This part joins the two cut ends of a toothed belt, ties them to a moving carrier and trips the home switch.

Origin: midway between the belt's two runs, in the belt's middle plane; x along the belt toward home, z toward the carrier. The belt is 9 mm wide with 2 mm pitch, 0.63 mm thick between teeth, teeth 0.7 mm high pointing inward. The pitch line of the run to be joined is at y = -6.37 mm, its back 0.38 mm further out. The other run's teeth reach in to y = 5.4 mm and pass by. The carrier's flat face is at z = 5.5 mm; a fixed surface lies at z = -7.5 mm. On one of the machine's three axes the carrier also has a wall at y = -9.5 mm, beside the belt's back.

With the carrier on its end stop, the switch's light beam is at x = 20 mm. Its body spans x 17 to 23 mm, with a slot 3.4 mm wide about y = 0 from z = -4.5 mm up. Its screw head, further on, rises to z = -2.9 mm. The beam must break at least 6 mm before the stop. Belt pull is 75 N. 1,200 a year.

I grip the belt by its teeth in a slit, so nothing depends on friction. The slit is 0.8 mm wide for a 0.63 mm belt, open toward the carrier, and the ends are pressed in edgewise. Thirteen drilled pockets of 1.3 mm, at the belt's pitch, take the teeth. Once the clamp is screwed up, the carrier closes the slit.

The body is 24 mm long, and its ends cut through the two outermost pockets, which leaves those no wall on the side that the belt pulls toward. The other eleven hold, so one belt end has six teeth and the other five: 75 / 5 = 15 N a tooth. It stops at y = 4.3 mm, 1.1 mm clear of the passing run, at y = -9 mm, 0.5 mm off the carrier's wall, and at z = -6.2 mm, 1.3 mm off the fixed surface. Two M3 threads, 14 mm apart, hold it to the carrier.

A fin 1.5 mm thick runs out to x = 28 mm and breaks the beam 8 mm before the stop. Its lower edge at z = -2.5 mm passes over the switch's screw head.

It is milled from 6061 bar. The pockets are drilled in solid metal, before the body's ends are milled, and the slit is sawn along them last, because a drill would wander in an open slit.

CAD program (FreeCAD, mm):

```python
"""Belt clamp."""

import math
import FreeCAD as App
import Part
from FreeCAD import Vector

UP = Vector(0, 0, 1)
PITCH = {2.5: 0.45, 3: 0.5, 4: 0.7, 5: 0.8, 6: 1}  # ISO 261 threads
BELT_PITCH = 2
BELT_BACK = 0.38
TEETH = 20
PITCH_R = TEETH * BELT_PITCH / (2 * math.pi)
CLAMP_FACE = 5.5
CLAMP_BASE = -6.2
CLAMP_FLOOR = -4.7
FLAG_Z = (-2.5, 3)
CLAMP_L, CLAMP_Y, CLAMP_SCREW, CLAMP_SLIT, CLAMP_TOOTH = 24, (-9, 4.3), 7, 0.8, 1.3
CLAMP_BACK = -PITCH_R - BELT_BACK - 0.09  # the slit's plain wall
CLAMP_TEETH = [(k * BELT_PITCH - CLAMP_L / 2, 0.42 - PITCH_R, CLAMP_FACE) for k in range(CLAMP_L // BELT_PITCH + 1)]
FLAG_L = 16
FLAG_T = 1.5


def slab(xs, ys, zs):
    return Part.makeBox(xs[1] - xs[0], ys[1] - ys[0], zs[1] - zs[0], Vector(xs[0], ys[0], zs[0]))


def both(width):
    return -width / 2, width / 2


def bore(d, depth, spots):
    """Cylinders down from the spots, with their seams towards -y."""
    tools = []
    for x, y, z in spots:
        foot = Vector(x, y, z - depth)
        tools.append(Part.makeCylinder(d / 2, depth, foot).rotated(foot, UP, -90))
    return tools


def tapped(size, depth, spots):
    """A blind thread, with the core hole three pitches deeper."""
    return bore(size, depth, spots), bore(size - PITCH[size], depth + 3 * PITCH[size], spots)


def make_flag():
    end, fin, r = CLAMP_L / 2, FLAG_T / 2, 2.2
    z = FLAG_Z[0]
    tip = end + FLAG_L
    mid = r * (1 - math.sqrt(0.5))
    edges = [
        Part.makePolygon([Vector(end, fin + r, z), Vector(end, 4, z), Vector(0, 4, z),
                          Vector(0, -4, z), Vector(end, -4, z), Vector(end, -fin - r, z)]).Edges,
        [Part.Arc(Vector(end, -fin - r, z), Vector(end + mid, -fin - mid, z), Vector(end + r, -fin, z)).toShape()],
        Part.makePolygon([Vector(end + r, -fin, z), Vector(tip, -fin, z),
                          Vector(tip, fin, z), Vector(end + r, fin, z)]).Edges,
        [Part.Arc(Vector(end + r, fin, z), Vector(end + mid, fin + mid, z), Vector(end, fin + r, z)).toShape()],
    ]
    wire = Part.Wire([edge for group in edges for edge in group])
    return Part.Face(wire).extrude(UP * (FLAG_Z[1] - FLAG_Z[0]))


def make_belt_clamp():
    """The belt's ends are pressed edgewise into a sawn slit, whose drilled pockets take the teeth, and the carrier closes it; the fin breaks the home switch's beam."""
    clamp = slab(both(CLAMP_L), CLAMP_Y, (CLAMP_BASE, CLAMP_FACE))
    clamp = clamp.fuse(make_flag()).removeSplitter()
    clamp = clamp.cut(slab(both(CLAMP_L), (CLAMP_BACK, CLAMP_BACK + CLAMP_SLIT), (CLAMP_FLOOR, CLAMP_FACE)))
    for tooth in bore(CLAMP_TOOTH, CLAMP_FACE - CLAMP_FLOOR, CLAMP_TEETH):
        clamp = clamp.cut(tooth)
    for holes in tapped(3, 7.5, [(x, 0, CLAMP_FACE) for x in (-CLAMP_SCREW, CLAMP_SCREW)]):
        for hole in holes:
            clamp = clamp.cut(hole)
    return clamp


result = make_belt_clamp()
Part.show(result)
```
